Between two scrubbing rollers, 70 mm thick, 400 long and at 80 mm centres, a floor robot must wet the floor evenly with 50 to 300 mL of water a minute. Measured from the floor midway between the rollers, the hood's underside is 76 mm up. Sideways sizes are from the hood's middle; the rollers end 198.5 mm to its left and 201.5 mm to its right. On the left, a side plate at 201 to 204 mm has an 8.2 mm hole 72 mm up, and a rubber elbow for 8 mm tube, which passes through a belt guard, grips from 226 to 236 mm. On the right, a rail begins at 201 mm with its lower edge 74.5 mm up, and the space below it opens for service. The water carries detergent and some lime. Yearly need: 2,000.

The elbow and the hole ask for an 8 mm tube, so I saw one from stainless 304 with a 2 mm wall, 426 mm long. At 72 mm up, its top touches the hood along its length and can be welded there.

Five 1 mm jets point down into the 10 mm gap between the rollers. They are 80 mm apart and the last ones 38.5 mm from the rollers' left ends and 41.5 mm from the right ones, so each serves a strip of 80 mm, within 1.5 mm. Together they open 3.9 mm² against the bore's 12.6 mm², which keeps the flow even at 300 mL/min. At 50 mL/min they only drip, and evenness is to be tested.

The right end stops at 190 mm and is tapped M5 for a plug. Its axis lies below the rail, so a key reaches it and the bore can be brushed free of lime.

The model, in FreeCAD:

```python
"""Spray bar. X is forward, Y left and Z up from the floor; x = 45 is midway between the rollers, and y = 0 the hood's middle."""

import FreeCAD as App
import Part
from FreeCAD import Vector

SPRAY = (45, 72)


def holes(piece, points, d, axis="z", start=-900, end=900):
    """Cuts round holes along an axis in the piece; points are in (y, z), (x, z) or (x, y). Threads stand at their major diameter."""
    way = {"x": Vector(1, 0, 0), "y": Vector(0, 1, 0), "z": Vector(0, 0, 1)}[axis]
    for u, v in points:
        at = {"x": Vector(start, u, v), "y": Vector(u, start, v), "z": Vector(u, v, start)}[axis]
        piece = piece.cut(Part.makeCylinder(d / 2, end - start, at, way))
    return piece


def drilled(at, way, d, depth):
    """A blind hole with its drill's point."""
    shank = Part.makeCylinder(d / 2, depth, at, way)
    point = Part.makeCone(d / 2, 0, 0.3 * d, at + way * depth, way)
    return shank.fuse(point)


SPRAY_Y, SPRAY_HOLES = (-190, 236), [80 * k for k in range(-2, 3)]

x, z = SPRAY
part = Part.makeCylinder(4, SPRAY_Y[1] - SPRAY_Y[0], Vector(x, SPRAY_Y[0], z), Vector(0, 1, 0))
part = holes(part, [SPRAY], 4, "y", *SPRAY_Y)
part = holes(part, [SPRAY], 5, "y", SPRAY_Y[0], SPRAY_Y[0] + 8)
part = part.cut(drilled(Vector(x, SPRAY_Y[0], z), Vector(0, 1, 0), 4.2, 9.8))
part = holes(part, [(x, y) for y in SPRAY_HOLES], 1, "z", 0, z)

result = part.removeSplitter()
Part.show(result)
```
